- Needed: 200,000 a year, two per robot vacuum.
- Carries a drive wheel and takes the torque from its last gear.
- All positions run outward from the motor's mounting face, in mm.
- Two oil-filled bushes, bore 6: at 1 to 5.5 and at 15.5 to 20. The inner one must not creep outward.
- Gear: hexagon socket 8.04 across flats from 9.9 to 14.0, then a 6.1 bore to 15.2. It is slid on from the outer end.
- Wheel: hub seat at 20.3, square socket 7.9 deep, 4.4 at its mouth and narrowing to 4.23 at its floor; an M2.5 x 6 screw from outside, its head seated at 29.7.
- Tyre load 9 N at 27.5, with knocks; 0.3 N m at peak, 85 rpm, both directions.
- Dusty floors, sometimes damp.

Bronze bushes want a smooth steel journal, and both gear and wheel need flats to drive on. Cut from 8 mm hexagon bar, nearly half the metal would become chips. At 200,000 a year I have it cold headed, with the hexagon trimmed, then drilled, tapped and zinc plated against damp.

The journal is 5.92 mm, so it has 0.08 in the bushes. A 7.4 mm collar starts at 5.8, just 0.3 from the inner bush, and keeps that bush in its seat. The hexagon fills the gear's socket from 9.9 to 14.0, and its end face locates the gear.

Outside the shoulder at 20.3 a 4.2 mm square drives the wheel. At peak torque it sees 300 / (0.208 x 4.2³) = 19 MPa, little for steel even with the tapped hole in it. The M2.5 thread is 6 mm deep, and the screw engages 4.3 of that.

The part in FreeCAD (millimetres):

```python
"""Axle."""

from math import cos, radians, sin, sqrt

import FreeCAD as App
import Part
from FreeCAD import Vector

ARM_SPLIT = 5.5
JOURNAL_D = 5.92
SQUARE = 4.2
HEX = 8


def polar(length, angle):
    return length * cos(radians(angle)), length * sin(radians(angle))


def centred(width, height, z0, z1):
    return Part.makeBox(width, height, z1 - z0, Vector(-width / 2, -height / 2, z0))


def disc(d, z0, z1):
    return Part.makeCylinder(d / 2, z1 - z0, Vector(0, 0, z0))


def hexagon(across, z0, z1):
    points = [Vector(*polar(across / sqrt(3), 60 * k), z0) for k in range(6)]
    face = Part.Face(Part.makePolygon(points + points[:1]))
    return face.extrude(Vector(0, 0, z1 - z0))


OUTPUT_W = (9.9, 15.2)
WHEEL_SEAT_W = 20.3
AXLE_END_W = 28
AXLE_W, AXLE_THREAD = (1.3, OUTPUT_W[0], OUTPUT_W[1] - 1.2, WHEEL_SEAT_W, AXLE_END_W), 6
AXLE_COLLAR_D, AXLE_COLLAR_W = 7.4, ARM_SPLIT + 0.3  # keeps the inner bush in its seat

w0, w1, w2, w3, w4 = AXLE_W
r = JOURNAL_D / 2

# The journal runs to the end of the axle; four flats make the square on it
axle = disc(JOURNAL_D, w0 + 0.4, w4)
flats = centred(2 * JOURNAL_D, 2 * JOURNAL_D, w3, w4 + 1).cut(centred(SQUARE, SQUARE, w3 - 1, w4 + 2))
axle = axle.cut(flats)

axle = axle.multiFuse([
    Part.makeCone(r - 0.4, r, 0.4, Vector(0, 0, w0)),
    disc(AXLE_COLLAR_D, AXLE_COLLAR_W, w1),
    hexagon(HEX, w1, w2),
])

axle = axle.cut(disc(2 * 1.25, w4 - AXLE_THREAD, w4 + 1))  # M2.5
axle = axle.cut(disc(2 * 1.025, w4 - AXLE_THREAD - 1.5, w4 + 1))

result = axle
Part.show(result)
```
